We need a part that keeps an alternator's front bearing from moving rearward in its housing. Take the bearing's rear face as datum. The outer ring, 40 mm across, offers a flat land from radius 17 to 19.4 mm; inside that are the seal and turning parts. The housing's hub and its bosses round the screws, 9 mm across, end 0.2 mm ahead of the datum.

Three M4 screws come through the housing from the front, 120° apart on a 25.5 mm radius, and reach 4.7 mm behind the datum. They are turned from the front, with nothing held behind. Between the screws, air windows start at radius 24.5 mm and must stay open. The rotor begins 16 mm behind the datum.

The load is 100 N rearward, from 10 g of vibration on a 1 kg rotor. Air is warm and dusty. Quantity: 30,000 a year.

The part has to press on a narrow land and be pulled forward by screws that nobody can reach from behind, so it carries the threads itself. A flat plate does both.

It is blanked and pierced from S355 strip, then drilled, tapped M4 and zinc plated. The thickness is 4 mm: that gives the M4 thread more than five turns, and 33 N at each screw is then a trifle in bending. Tightening is not, because the ears stand free of the housing. At 0.7 N m a screw pulls about 0.7 / (0.2 x 0.004) = 875 N, 6.1 mm outside the ring's land. That makes 5.3 N m at each ear and 5.3 / (2 sin 60°) = 3.1 N m in the 4.5 x 4 mm section between two ears, or about 260 MPa against a yield of 355 MPa. Tightened harder, the ears tilt until they rest on the bosses' outer edges, 0.2 mm ahead and 10.6 mm outside the land. That is 0.2 / 10.6 = 0.019 rad, which in a ring of 19.75 mm mean radius makes about 210,000 x 0.019 x 2 / 19.75 = 400 MPa. The plate would stay slightly bent, so the screws are tightened to 0.7 N m and no more.

The bore is 35 mm, so the plate touches the ring from radius 17.5 mm outward and clears the seal. Because the hub stops 0.2 mm short, the plate bears on the bearing and not on the housing.

Its body is 44 mm across, inside the windows' 24.5 mm radius. Only three ears of 5.5 mm radius reach out to the screws, and 4 mm fillets blend them into the body.

The part in FreeCAD (millimetres):

```python
"""Bearing retainer."""

import math
import FreeCAD as App
import Part
from FreeCAD import Vector

BOLT_ANGLES = (90, 210, 330)
SPOKES = len(BOLT_ANGLES)
RETAINER_CIRCLE_R = 25.5
RETAINER_T = 4
RETAINER_BORE = 35
RETAINER_R = 22
RETAINER_EAR_R = 5.5
RETAINER_SCREW = (4, 20, 8, 3.1, 1.7)
FILLET_R = 4

ORIGIN = Vector(0, 0, 0)
Z = Vector(0, 0, 1)


def polar(radius, angle):
    return Vector(radius * math.cos(angle), radius * math.sin(angle), 0)


def flip(p):
    return Vector(p.x, -p.y, p.z)


def arc(a, b, c):
    return Part.Arc(a, b, c).toShape()


# One ear on +x: the fillet circles touch both the rim and the ear
ear = Vector(RETAINER_CIRCLE_R, 0, 0)
rim_d = RETAINER_R + FILLET_R
ear_d = RETAINER_EAR_R + FILLET_R
a = math.acos((RETAINER_CIRCLE_R**2 + rim_d**2 - ear_d**2) / (2 * RETAINER_CIRCLE_R * rim_d))
centre = polar(rim_d, a)
on_rim = polar(RETAINER_R, a)
on_ear = ear + (centre - ear) * (RETAINER_EAR_R / ear_d)
bisector = centre * (1 / rim_d) + (centre - ear) * (1 / ear_d)
bisector.normalize()
on_fillet = centre - bisector * FILLET_R

pitch = 2 * math.pi / SPOKES
segment = [
    arc(flip(on_rim), flip(on_fillet), flip(on_ear)),
    arc(flip(on_ear), ear + Vector(RETAINER_EAR_R, 0, 0), on_ear),
    arc(on_ear, on_fillet, on_rim),
    arc(on_rim, polar(RETAINER_R, pitch / 2), polar(RETAINER_R, pitch - a)),
]

edges = []
holes = [Part.makeCylinder(RETAINER_BORE / 2, RETAINER_T + 2, Vector(0, 0, -1))]
for i in range(SPOKES):
    edges += [e.rotated(ORIGIN, Z, i * 360 / SPOKES) for e in segment]
    pos = polar(RETAINER_CIRCLE_R, i * pitch) - Z
    holes.append(Part.makeCylinder(RETAINER_SCREW[0] / 2, RETAINER_T + 2, pos))  # M4

plate = Part.Face(Part.Wire(edges))
result = plate.extrude(Vector(0, 0, RETAINER_T)).cut(holes)
Part.show(result)
```
